Spacers keep two rope sheaves in place on the fixed axle of a hook block, one on each side of each sheave.

- Axle 20.
- Each sheave turns on a ball bearing 14 wide. Its inner ring is 28.6 across at the face; everything outside that turns.
- The cheeks' inner faces are 72 apart. The whole row of spacers and bearings should have about 0.8 of play between them.
- All four spacers are to be alike.
- Side loads are small; the block gets wet.
- 120 a year.

The row sets the length: (72 - 0.8 - 2 x 14) / 4 = 10.8. With four equal spacers the two inner ones meet in the middle of the block, so there is only one length to make and none to mix up.

The outside diameter must press on the inner ring only. At 26 it stays 1.3 inside the ring's edge all round and cannot drag on the seal or the turning part. The 20.5 bore slides freely over the axle, and a small chamfer at each end helps it on.

With so little load, S235 bright bar will do. It is drilled and parted on the lathe, then zinc plated against the wet.

CAD program (CadQuery, mm):

```python
"""Sheave spacer."""

import cadquery as cq

SLEEVE_BORE = 20.5
SPACER_L = 10.8
SPACER_D = 26
LEAD = 0.5  # lead-in chamfer


def sleeve(d, bore, length):
    return (
        cq.Workplane("XY")
        .circle(d / 2)
        .circle(bore / 2)
        .extrude(length)
        .edges(cq.selectors.RadiusNthSelector(0))
        .chamfer(LEAD)
    )


ring = sleeve(SPACER_D, SLEEVE_BORE, SPACER_L)

result = ring
```
